- Job: fill the space between four quadcopter arm roots where two plates clamp them, and stop each arm in place while its screws go in.
- Datum: centre of the frame. Inner arm screws are at (±15.25, ±15.25) mm.
- Arms leave these screws outward, at 36° from the cross axis in front and 42° behind.
- Each root is a V, 28° a side. Its sharp apex would lie 10 mm inward of the screw, and it is rounded to 3 mm.
- The arms are 6 mm thick, in aluminium 7075 sheet. The plates must clamp the arms, not this part.
- Sling slots in the lower plate begin 22 mm to each side of the centre and must stay open.
- A bump may drive one arm inward with 190 N.
- Dry outdoor air, -10 to 40 °C. 3,000 a year.

Thickness matters most, because a key taller than the arms would take their clamping force. I cut it from the same 6 mm 7075 sheet as its four arms and keep them together as a set, so the sheet's tolerance drops out in a new frame. A spare arm must be no thinner than the key.

The plan is a 42 mm disc, which stays 1 mm inside the sling slots. Four notches follow the arm roots with 0.2 mm of play. An arm pushed home then has its holes close enough for the screws to start. Nothing fastens the key itself, so it cannot stop the first arm, which must be laid over its screw holes by eye before the upper plate goes on. The second arm to go in must be the one diagonally opposite the first: a neighbour would push the key aside. Those two, once screwed, hold the key for the others. The screws, not the notches, set each arm's angle; the notch only backs them up if a blow drives the arm inward.

A 16 mm bore lightens the middle and leaves over 6 mm of metal behind each notch. The outer corners are rounded to 1 mm. Everything is a through cut, so the laser makes the whole part.

The model, in OpenSCAD:

```openscad
// Arm key.

$fn = 96;

CORNERS = [[-1, -1], [-1, 1], [1, 1], [1, -1]];  // front right, rear right, rear left, front left
ARM_T = 6;
STACK = 30.5;  // standard flight stack and transmitter pattern
ARM_W = 14;
FRONT_SWEEP = 36;  // degrees from the cross axis
REAR_SWEEP = 42;
ARM_ROOT = [[-10, 0, 3], [3, ARM_W / 2, 10]];  // x, y, radius
KEY_D = 42;
KEY_BORE = 16;
KEY_PLAY = 0.2;
KEY_ROUND = 1;

function sweep(sy) = sy > 0 ? REAR_SWEEP : FRONT_SWEEP;
function arm_angle(sx, sy) = atan2(sy * sin(sweep(sy)), sx * cos(sweep(sy)));

// The pointed root of an arm, with play all round.
module notch() {
    tip = ARM_ROOT[0];
    shoulder = ARM_ROOT[1][0];
    half = ARM_ROOT[1][1];
    slope = atan2(half, shoulder - tip[0]);

    offset(r = KEY_PLAY)
        hull() {
            translate([tip[0] + tip[2] / sin(slope), 0])
                circle(r = tip[2]);
            polygon([
                [shoulder, -half],
                [shoulder, half],
                [shoulder - 1, half - tan(slope)],
                [shoulder - 1, -half + tan(slope)]
            ]);
        }
}

module plan() {
    difference() {
        // round the outer corners beside the notches
        offset(r = KEY_ROUND) offset(delta = -KEY_ROUND)
            difference() {
                circle(d = KEY_D, $fn = 192);
                for (corner = CORNERS)
                    translate(corner * STACK / 2)
                        rotate(arm_angle(corner[0], corner[1]))
                            notch();
            }
        circle(d = KEY_BORE);
    }
}

linear_extrude(height = ARM_T)
    plan();
```
